- A belt is tightened by sliding its motor outward. This part takes the motor's screws on the far side of the mounting plate and slides with it.
- Datum: the motor's axis, on the pocket floor where the part lies; x outward.
- Four M5 screws at (±24.75, ±24.75) come up through the floor and end 5.3 mm above it. They are loosened and tightened again at each belt change.
- An M3 jack screw pulls from the outer side, along x, 3 mm above the floor.
- Pocket: 6.3 mm deep, and a cover closes it. At the ends of travel its walls stand at x = −30 and x = 25.5; for |y| from 19.5 to 30 there is room out to x = 30. Sides at y = ±30; corner radii 5.25.
- The motor goes in with its pulley fitted, so a 32 mm flange must pass through the middle.
- Needed: 300 a year. Dry, inside a cover.

Only 5.3 mm of each M5 screw is in the thread, about one diameter, and it is retightened at every belt change. Aluminium threads would wear out, so I take S355 plate. At 6 mm it stays 0.3 mm below the cover and leaves 1.5 mm of steel on each side of the M3 thread.

The outline is flat, so a laser cuts it, and the holes are drilled and tapped in a jig. A 35 mm bore lets the 32 mm pulley flange through with 1.5 mm all round.

Round each screw the edge is a 5 mm radius, which brings the part to 29.75 mm from the axis, just inside the pocket. Between the two outer screws the edge steps back to 25 mm to clear the wall that the jack screw bears on. From there to the bore are 7.5 mm of thread for the jack screw.

Blackening is enough against rust under a cover.

The part in OpenSCAD (millimetres):

```openscad
// Nut plate. The motor's axis is Z; the face on the pocket's floor is z = 0.

$fn = 96;
eps = 0.01;

LEAD_IN = 0.3;

MOTOR_PCD = 70;
MOTOR_HOLE = MOTOR_PCD / 2 * cos(45);
MOTOR_HOLES = [for (y = [1, -1], side = [1, -1]) [side * MOTOR_HOLE, y * MOTOR_HOLE]];
NUT_PLATE_T = 6;
NUT_PLATE_EDGE = 5;
NUT_PLATE_FRONT = 25;
NUT_PLATE_BORE = 35;

// A hole with a chamfered mouth at z = 0, going down.
module hole(d, depth) {
    rotate_extrude()
        polygon([
            [0, eps],
            [d / 2 + LEAD_IN + eps, eps],
            [d / 2, -LEAD_IN],
            [d / 2, -depth],
            [0, -depth]
        ]);
}

module nut_plate_blank() {
    back = MOTOR_HOLE + NUT_PLATE_EDGE;
    difference() {
        union() {
            translate([-back, -MOTOR_HOLE])
                square([back + NUT_PLATE_FRONT, 2 * MOTOR_HOLE]);
            for (y = [MOTOR_HOLE, -MOTOR_HOLE])
                hull()
                    for (x = [MOTOR_HOLE, -MOTOR_HOLE])
                        translate([x, y])
                            circle(NUT_PLATE_EDGE);
        }
        circle(NUT_PLATE_BORE / 2);
    }
}

difference() {
    linear_extrude(NUT_PLATE_T)
        nut_plate_blank();
    for (point = MOTOR_HOLES)
        translate(point)
            rotate([180, 0, 0])
                hole(5, NUT_PLATE_T + eps);
    translate([NUT_PLATE_FRONT, 0, NUT_PLATE_T / 2])
        rotate([0, 90, 0])
            hole(3, NUT_PLATE_FRONT);
}
```
